Wound with 8,500 turns of 0.25 mm enamelled wire, this bobbin slides on a contactor's steel core, 24 mm in diameter, that stands out from a mounting plate. Measured from the plate's front face, a spring washer takes the first 1.2 mm and the bobbin must end by 66 mm; the winding needs 810 mm² of section inside 27.3 mm radius, and the outer case, moulded on afterwards, has a radius of about 31 mm. The plate has a 6.6 mm hole 22 mm below the core's axis that can stop the coil turning, the start of the winding must get out without crossing the layers, and the winding may average 148 °C; the yearly need is 2,000.

At 148 °C, with hot spots above that, I choose PPS with 40 % glass, injection moulded. The barrel is 28 mm outside, and 2 mm cheeks leave 60.8 mm between them: 13.3 × 60.8 gives the 810 mm². The cheeks reach 28.5 mm radius, just past the winding, and leave the case about 2 mm to cover them.

The mould opens sideways, so the cheeks' inner faces have 0.6° of draft. The bore is cored from both ends: 24.3 mm in the middle, 24.9 at the mouths.

A 5 mm boss on the rear cheek is 4 mm long. It crosses the washer's 1.2 mm and enters the plate's hole by 2.8 mm. It is cored to keep its wall even.

A slot in the front cheek, widening outward from 1.5 mm, leads the start wire out. A flat 0.5 mm deep on the rim takes the gate, so its stub stays inside the round.

The model, in build123d:

```python
"""Bobbin. Origin on the core's axis at the plate's front face; z points away from the plate, and y is up as mounted."""

import math
from build123d import *

DRAFT, DEEP_DRAFT = 1, 0.6
UP = (0, 0, 1)
DOWN = (0, 0, -1)
COIL_L = 68
COIL_R = 31
CORE_D = 24
WAVE_H, CHEEK_T, COIL_WALL, BOBBIN_R, CHEEK_R, LEAD_SLOT = 1.2, 2, 2, CORE_D / 2 + 2, 28.5, 1.5
GATE_FLAT = 0.5
KEY_R, KEY_D, KEY_L = 22, 5, 4  # boss that stops the coil turning


def at(x, y, z, axis=UP, spin=0):
    """A place whose z points along the axis."""
    return Plane((x, y, z), z_dir=axis).location * Rot(Z=spin)


def tan(angle):
    return math.tan(math.radians(angle))


class Outline(BaseSketchObject):
    """A face through corners (u, v) or (u, v, radius)."""

    def __init__(self, *corners, mode=Mode.ADD):
        face = Face(Wire.make_polygon([c[:2] for c in corners]))
        for u, v, *radius in corners:
            if radius:
                face = face.fillet_2d(radius[0], face.vertices().sort_by_distance((u, v, 0))[:1])
        super().__init__(face, mode=mode)


def drafted(builder, amount, mode=Mode.ADD, angle=DRAFT):
    """Extrudes the last sketch with mould draft."""
    plane = builder.pending_face_planes[0] if amount > 0 else -builder.pending_face_planes[0]
    for prism in extrude(amount=amount, mode=Mode.PRIVATE).solids():
        add(prism.draft([f for f in prism.faces() if abs(f.normal_at().dot(plane.z_dir)) < 0.01], plane, angle), mode=mode)


def cored(places, d, depth):
    """Moulded holes, which widen from each place along its z."""
    with Locations(*places):
        Cone(d / 2, d / 2 + depth * tan(DEEP_DRAFT), depth, align=(Align.CENTER, Align.CENTER, Align.MIN), mode=Mode.SUBTRACT)


BOBBIN_END = COIL_L - COIL_WALL

middle, lean = (WAVE_H + BOBBIN_END) / 2, COIL_R * tan(DEEP_DRAFT)
rear, front, bore = WAVE_H + CHEEK_T, BOBBIN_END - CHEEK_T, CORE_D / 2 + 0.15
with BuildPart() as part:
    with BuildSketch(Plane.XZ):
        Outline((bore, middle), (bore + 0.3, WAVE_H), (CHEEK_R, WAVE_H), (CHEEK_R, BOBBIN_END), (bore + 0.3, BOBBIN_END))
    revolve()
    with BuildPart(mode=Mode.SUBTRACT):  # room for the winding, drafted to both sides
        with BuildSketch(Plane.XZ):
            Outline((0, rear), (COIL_R, rear - lean), (COIL_R, front + lean), (0, front), (-COIL_R, front + lean), (-COIL_R, rear - lean))
        extrude(amount=COIL_R, both=True)
        Hole(BOBBIN_R)
    fillet([e for e in part.edges().filter_by(GeomType.ELLIPSE) if e.length < 4 * BOBBIN_R], 0.5)
    split(bisect_by=Plane.XZ.offset(GATE_FLAT - CHEEK_R))
    with BuildSketch(Plane.XY.offset(BOBBIN_END)):  # the winding's start leaves by this slot, clear of the layers
        Outline((BOBBIN_R + 0.6, -LEAD_SLOT / 2), (COIL_R, -LEAD_SLOT), (COIL_R, LEAD_SLOT), (BOBBIN_R + 0.6, LEAD_SLOT / 2))
    extrude(amount=-2 * CHEEK_T, mode=Mode.SUBTRACT)
    with BuildSketch(Plane.XY.offset(WAVE_H)), Locations((0, -KEY_R)):
        Circle(KEY_D / 2)
    drafted(part, -KEY_L)
    cored([at(0, -KEY_R, WAVE_H, DOWN)], KEY_D - 3, KEY_L)

result = part.part
```
